A sewer crawler's tether plugs into this fitting on the hull's tail, which must stay tight at 1 bar of water and take a straight pull of 490 N. The hull offers an M18 × 1.5 hole through a 14.5 mm wall, with a face O-ring round it that reaches 24.2 mm across; the plug has a nose 15.5 mm long, 18 mm in diameter with an O-ring over its first 5.5 mm from the flange, then 17 mm with a flat 6.8 mm from the axis, and a coupling ring threaded M24 × 1.5 that reaches 9 mm past the flange. A contact insert of 12 mm diameter, 10 long, with a flat 5.35 mm from the axis and pins standing 5 mm proud, has to be clocked to the plug; the yearly need is 200.

Crews mate this fitting in dirt, so I turn it from 303 stainless, mill the keyed bores and flats, and passivate it.

A 26 mm flange covers the hull's O-ring. Behind it the M18 thread runs out in an undercut, so the flange seats fully. That undercut is the weakest section: 490 N over the ring from 12.1 to 15.8 mm is only 6 MPa.

The mouth is bored 18.05 mm for 6 mm, where the plug's O-ring seals. Below it the bore becomes a 17.1 mm seat with a flat. A plug turned the wrong way stops on that step, 9.5 mm short. The pins are then still 5 mm away and the coupling ring can't reach the M24 thread.

The insert sits in a flatted pocket on the same axis, so key and pins stay aligned. A 10 mm way behind it passes the wires. Two flats, 22 mm across, take the spanner.

CAD program (OpenSCAD, mm):

```openscad
// Socket. Screws into the hull's tail, which is z = 0.

$fn = 96;
eps = 0.01;

BOTH = [-1, 1];
SOCKET_D = 25;
SOCKET_L = 22;
SOCKET_FLATS = 22;
SOCKET_THREAD = 18;
COUPLING_THREAD = 24;
PLUG_NOSE_D = 18;
PLUG_NOSE_L = 16;
PLUG_SEAL_L = 6;
PLUG_KEY_D = 17;
PLUG_KEY_FLAT = 6.8;
PLUG_KEY_R = 2.6;
INSERT_D = 12;
INSERT_FLAT = 5.35;
INSERT_L = 10;
RING_OVER = 9;

function toward(spot, other, distance) = spot + (other - spot) / norm(other - spot) * distance;

// The half section of a turned piece, from corners [diameter, z] or [diameter, z, chamfer].
module section(corners) {
    n = len(corners);
    spots = [for (c = corners) [c[0] / 2, c[1]]];
    polygon([
        for (k = [0 : n - 1])
            each len(corners[k]) > 2
                ? [for (other = [spots[(k + n - 1) % n], spots[(k + 1) % n]])
                      toward(spots[k], other, corners[k][2])]
                : [spots[k]]
    ]);
}

// The outline of a bore with a flat on +x, and the corners that a cutter leaves.
module flatted_bore(d, flat, corner) {
    offset(r = corner) offset(delta = -corner)
        difference() {
            circle(d = d);
            translate([flat, -d / 2]) square(d);
        }
}

// Its flat clocks a contact insert to the key.
module insert_seat() {
    flatted_bore(INSERT_D + 0.1, INSERT_FLAT + 0.05, PLUG_KEY_R);
}

floor = SOCKET_L - PLUG_NOSE_L;
key = SOCKET_L - PLUG_SEAL_L;
neck = SOCKET_L - RING_OVER - 2;
way = INSERT_D - 2;

difference() {
    rotate_extrude()
        section([
            [way, -12],
            [SOCKET_THREAD, -12, 1],
            [SOCKET_THREAD, -2.5],
            [SOCKET_THREAD - 2.2, -2.5],
            [SOCKET_THREAD - 2.2, 0],
            [SOCKET_D + 1, 0],
            [SOCKET_D + 1, 3],
            [SOCKET_D, 3],
            [SOCKET_D, neck],
            [COUPLING_THREAD - 2.2, neck],
            [COUPLING_THREAD - 2.2, neck + 2.5],
            [COUPLING_THREAD, neck + 2.5],
            [COUPLING_THREAD, SOCKET_L, 1],
            [PLUG_NOSE_D + 0.05, SOCKET_L, 0.5],
            [PLUG_NOSE_D + 0.05, key],
            [way, key]
        ]);

    translate([0, 0, floor])
        linear_extrude(key - floor + eps)
            flatted_bore(PLUG_KEY_D + 0.1, PLUG_KEY_FLAT + 0.05, PLUG_KEY_R);

    translate([0, 0, floor - INSERT_L])
        linear_extrude(INSERT_L + eps)
            insert_seat();

    for (s = BOTH)
        translate([-SOCKET_D / 2, s * (SOCKET_FLATS / 2 + 2) - 2, 3])
            cube([SOCKET_D, 4, neck - 3 + eps]);
}
```
